A pump has to stand on, and sometimes carry, its own electronics case. Design what joins them. Datum: the case's flat top, z = 0, and the pump's axis, which is also the case's centre.

The case top is 104 mm (X) by 118 mm (Y), in 1 mm sheet, stiff only near its walls. It has four M5 nuts at radius 50, at 49.5, 130.5, 229.5 and 310.5°, each under a loose 5 mm spacer. The M5 screws come from above through clamping posts.

The pump's base is a flat Ø66 disc with M4 threads on Ø56 at 90, 210 and 330°. Their screws go in from below; head and washer are 3.1 mm high. The pump must stay on your part when the case is taken away. Pump plus a leaning hand make 230 N downward. Indoor use, 1,200 a year.

A hat-shaped piece of 1.5 mm DC01, punched, folded and nickel-plated, does it with four bends. Its top rests on the 5 mm spacers, and that gap swallows the 3.1 mm of screw head and washer beneath the pump.

The two feet run along the front and rear edges, out to 2 mm from the case's faces, so part of the load lands beside the walls and not in the soft middle. Even if the four spacers took everything, each would carry 57 N, 17 mm outside the pump's disc. Spread over a quarter of the disc's rim, 52 mm, that bends the sheet at about 50 MPa.

Three Ø4.5 holes fix the pump and four Ø5.5 holes the case. The two sets are separate, so undoing the M5 screws frees the case and leaves the pump mounted. At 103 mm wide it stays 0.5 mm inside the case on each side.

CAD program (FreeCAD, mm):

```python
"""Bracket."""

import FreeCAD as App
import Part
from FreeCAD import Vector

BEND_R = 1
HAT_GAP = 5
HAT_W, HAT_TOP, HAT_D, HAT_T = 103, 101, 114, 1.5
HAT_H = HAT_GAP + HAT_T
POST_R = 50
POST_ANGLES = (49.5, 130.5, 229.5, 310.5)
COVER_SCREW_R = 28
BASE_TAPS = [(3, 30, 7), (4, 90, 8)]  # thread, first angle, depth
Z = Vector(0, 0, 1)
POSTS = [App.Rotation(Z, angle).multVec(Vector(POST_R, 0, 0)) for angle in POST_ANGLES]

half = [(HAT_D / 2, 0), (HAT_D / 2, HAT_T), (HAT_TOP / 2, HAT_T), (HAT_TOP / 2, HAT_H), (0, HAT_H),
        (0, HAT_H - HAT_T), (HAT_TOP / 2 - HAT_T, HAT_H - HAT_T), (HAT_TOP / 2 - HAT_T, 0)]
points = [Vector(-HAT_W / 2, y, z) for y, z in half]
hat = Part.Face(Part.makePolygon(points + points[:1])).extrude(Vector(HAT_W, 0, 0))
for corner, r in ((2, BEND_R), (6, BEND_R), (3, BEND_R + HAT_T), (7, BEND_R + HAT_T)):
    middle = Vector(0, *half[corner])
    hat = hat.makeFillet(r, [e for e in hat.Edges if e.CenterOfMass.distanceToPoint(middle) < 1e-3])
bracket = hat.fuse(hat.mirror(Vector(0, 0, 0), Vector(0, 1, 0))).removeSplitter()

holes = [Part.makeCylinder(2.75, HAT_H + 1, post) for post in POSTS]
for i in range(3):
    screw = App.Rotation(Z, BASE_TAPS[1][1] + i * 120).multVec(Vector(COVER_SCREW_R, 0, 0))
    holes.append(Part.makeCylinder(2.25, HAT_H + 1, screw))
bracket = bracket.cut(holes)

result = bracket
Part.show(result)
```
